- 9,000 a year, for the inside of a robot joint.
- The plate keeps loose wires off a turning encoder ring, and holds a rubber grommet on the joint's axis through which wires rise.
- Datum: the joint's axis, at the plate's underside.
- It is clamped on four M3 posts, on a 100 mm circle at 45°, 135°, 225° and 315°.
- The encoder ring is 51 mm across; its top is 1.1 mm below the datum.
- The grommet needs a 12 mm hole in 1 mm sheet.
- A brake pin, 4 mm thick with a 7 mm clip, stands 33 mm from the axis at 270°. It rises through the plate's level and is pushed by finger.
- Five connectors, centred 37 to 48 mm from the axis between -24° and 30.5°, and a sixth, centred 47 mm out at 250°, must be reached with the plate on.

The grommet fixes the sheet at 1 mm. 5052-H32 is stiff enough for wires alone and blanks cleanly, and at this volume one compound die can cut outline and holes in a stroke.

The waist is 53 mm wide, which covers the 51 mm ring with 1 mm to spare on each side and leaves the five connectors open. From there the plate widens to four corners, each with a 3.2 mm hole for a post. The sixth connector is centred 5.3 mm outside the plate's edge.

One edge has a bay 11 mm deep, 10 mm wide at its bottom and 18 mm at its mouth. It leaves over 3 mm round the brake pin, about 1.6 mm at the clip, and room for a fingertip from outside. All corners are rounded, by 2 mm or more.

The model, in build123d:

```python
"""Large cover plate."""

from math import cos, radians, sin
from build123d import *

RATIO = 101
EFFICIENCY = 0.8
SEAM_STEP = 0.5
SLIDE_RING_T = 0.6
SEAL_DROP = 2
CARRIER_T = 5
FRICTION_T = 0.8
STAR_Z = 3.5
STAR_T = 2
SHIM_T = 1.2
SOLENOID_SCREWS = [(4, 9), (4, -9)]
STAR_SPRING_Z = STAR_Z + STAR_T + FRICTION_T
SPACER = 12
BOARD_T = 1.6
POST = 15
COVER_T = 1
GROMMET_HOLE = 12
TIE_POST_Y = -7
BOARD_TOP = SPACER + BOARD_T
COVER_Z = BOARD_TOP + POST


def polar(radius, angles):
    return [(radius * cos(radians(a)), radius * sin(radians(a))) for a in angles]


def spaced(count, first=0):
    return [first + k * 360 / count for k in range(count)]


def swung(points, angle):
    c, s = cos(radians(angle)), sin(radians(angle))
    return [(x * c - y * s, x * s + y * c) for x, y in points]


class Module:
    """Sizes of a joint module. Its axis is z, with the output below and the lid above; the side port looks along +x."""

    def __init__(self, **sizes):
        self.__dict__.update(sizes)
        self.flange_top = self.flange_t - self.out
        self.lip_r = self.radius - SEAM_STEP
        self.land_r = self.lip_r + SLIDE_RING_T
        self.land_top = -self.radius - SEAM_STEP
        self.gear_foot = self.seat - self.gear_t
        self.hub_top = self.foot + 1
        self.shoulder = self.seat + self.step
        self.seal_z = self.seat - SEAL_DROP
        self.generator_top = self.seal_z - 2
        self.front_bearing = self.seal_z + self.seal_w + 1
        self.retainer_z = self.front_bearing + self.bearing_w
        self.bearing_hub = self.bearing_r + 2.5
        self.rear_bearing = self.stator_top + 1
        self.deck = self.rear_bearing + self.bearing_w + 2
        self.sleeve_top = self.deck - CARRIER_T
        self.pilot_r = self.stator_r - 1
        self.pilot_top = self.hub_top + 1.5
        self.nose_r = self.end_r - 1
        self.nose_seal_r = self.nose_r + 3
        self.nose_seal_top = self.pilot_top + self.seal_w
        self.shaft_foot = self.pilot_top + 1
        self.nose_top = self.nose_seal_top + 1
        self.tube_foot = self.hub_top - 5
        self.tube_seat = self.tube_r - 0.25
        self.shim_z = STAR_SPRING_Z + self.spring_stack
        self.circlip_z = self.shim_z + SHIM_T
        self.rated = min(round(self.amps * self.torque_constant * RATIO * EFFICIENCY), self.gear_mean)
        self.post_top = self.deck + COVER_Z + COVER_T + self.top_post
        self.bolts = polar(self.bolt_r, self.bolt_angles)
        self.gear_angles = spaced(self.gear_bolts, 180 / self.gear_bolts)
        self.gear_holes = polar(self.gear_bolt_r, self.gear_angles)
        self.hub_holes = polar(self.hub_bolt_r, self.gear_angles)
        self.carrier_holes = polar(self.carrier_bolt_r, self.carrier_angles)
        self.posts = polar(self.post_r, self.post_angles)
        self.tie_post = (self.board_r - 5, TIE_POST_Y)
        self.head_screws = [(self.disc_r + 11, 6.5), (self.disc_r + 11, -6.5)]
        self.head_holes = swung(self.head_screws, self.head_angle)
        self.pin_at = polar(self.pin_r, [self.pin_angle])[0]
        self.solenoid_holes = swung([(self.pin_r + u, v) for u, v in SOLENOID_SCREWS], self.pin_angle)

    def plus(self, ref):
        """The net on a supply plug's plus pin: the board's fuse lies between the two."""
        return "LINE" if ref == self.inlet else "+48V"

    def poles(self, ref):
        """A plug's pins for plus and minus, or for the bus's A and B."""
        return self.outlet_poles if ref == self.outlet else (1, 2)


LARGE = Module(
    name="Large", radius=58, barrel=59, wall=3, blend=8, out=68, port=68, foot=-60, rim=38, top=68, crown=7, panel=15,
    flange_t=3, spigot=47, bolt=4, bolt_r=51.5, bolt_length=12, washer_r=4, washer_t=0.8, keyhole=8.6, twist=12,
    bolt_angles=[s * a for s in (1, -1) for a in (30, 60, 90, 120, 150)],
    post_r=50, post_angles=spaced(4, 45), top_post=SPACER, rib_angles=[90, 120, 180, 240, 270],
    gear_size=25, gear_r=55, gear_t=22, seat=-27, gear_bolt_r=51, gear_bolts=12, gear_screw=35, race_r=45, spline_r=31, o_rings=(93, 67),
    hub_r=42.5, hub_bolt_r=38.5, hub_screw=16, floor=4, step=3, seal_r=16, seal_w=4, window=(18, -14, 42, 17), port_floor=27,
    stator_r=42.5, stator_bore=27.5, stator_foot=-20, stator_top=9, rotor_foot=-12, rotor_top=8, sleeve_r=46,
    bearing="6805", shaft_r=12.5, bearing_r=18.5, bearing_w=7, ring_r=14.4, end_r=11, shaft_bore=8, tube_r=7.5, tube_bore=6,
    carrier_r=54.5, carrier_bolt_r=50.5, carrier_angles=[30, 150, 210, 330], notch=(10, 35), board_r=54, board_notch=45.5,
    pin_r=33, pin_angle=270, star_arms=6, groove_r=10.5, clip_t=1.2, disc_r=25.5, head_angle=180, sensor_angle=90,
    springs=2, spring_t=0.5, spring_r=17.3, spring_stack=1.4, shim_r=15, mouth=1.5, key_depth=1,
    retainer_r=19.5, retainer_w=3.25, retainer_t=1.5, preload=60, bundle=3.5, tie_z=12,
    plugs=dict(J1=(46.5, 19), J2=(48, 30.5), J3=(39.5, 0), J4=(47.5, -21), J5=(37, -24), J6=(47, 250)),
    inlet="J2", outlet="J1", outlet_poles=(2, 1), fuse=6.3, gauge="1.0 mm2", amps=10.5, gear_mean=108, peak=150, torque_constant=0.127,
    grams=dict(ring=560, output=430, generator=130, stator=510, rotor=210))


def level(z, way=1):
    """The plane at height z, seen from above (1) or from below (-1)."""
    return Plane((0, 0, z), (1, 0, 0), (0, 0, way))


def drill(face, points, d, depth):
    with Locations(face), Locations(*points):
        Cylinder(d / 2, depth, align=(Align.CENTER, Align.CENTER, Align.MAX), mode=Mode.SUBTRACT)


def rounded_outline(corners, on=Plane.XY):
    """A flat outline of (x, y, corner radius)."""
    with BuildSketch(on) as outline:
        Polygon(*[c[:2] for c in corners], align=None)
        for x, y, r in corners:
            fillet(outline.vertices().sort_by_distance((x, y, 0))[0], r)
    return outline.sketch


def cover_corners(j):
    if j is LARGE:
        p = j.posts[0][0]
        quarter = [(26.5, 24, 8), (p + 3.5, p - 4, 3), (p + 3.5, p + 3.5, 3.4)]
        half = [(x, -y, r) for x, y, r in quarter[::-1]] + quarter
        return half + [(-x, -y, r) for x, y, r in half]
    corners = []
    for a in j.post_angles:
        arm = swung([(11.5, -14.5), (19, -3.6), (j.post_r + 3.6, -3.6), (j.post_r + 3.6, 3.6), (19, 3.6), (11.5, 14.5)], a)
        corners += [(x, y, r) for (x, y), r in zip(arm, (8, 4, 3.4, 3.4, 4, 8))]
    return corners


def cover_outline(j):
    """The large plate has a bay for the brake pin."""
    corners = cover_corners(j)
    if j is LARGE:
        edge = corners[-1][1]
        corners += [(-9, edge, 2), (-5, edge + 11, 3), (5, edge + 11, 3), (9, edge, 2)]
    return corners


j = LARGE

with BuildPart() as plate:
    extrude(rounded_outline(cover_outline(j)), COVER_T)
    drill(level(COVER_T), j.posts, 3.2, COVER_T)
    drill(level(COVER_T), [(0, 0)], GROMMET_HOLE, COVER_T)

result = plate.part
```
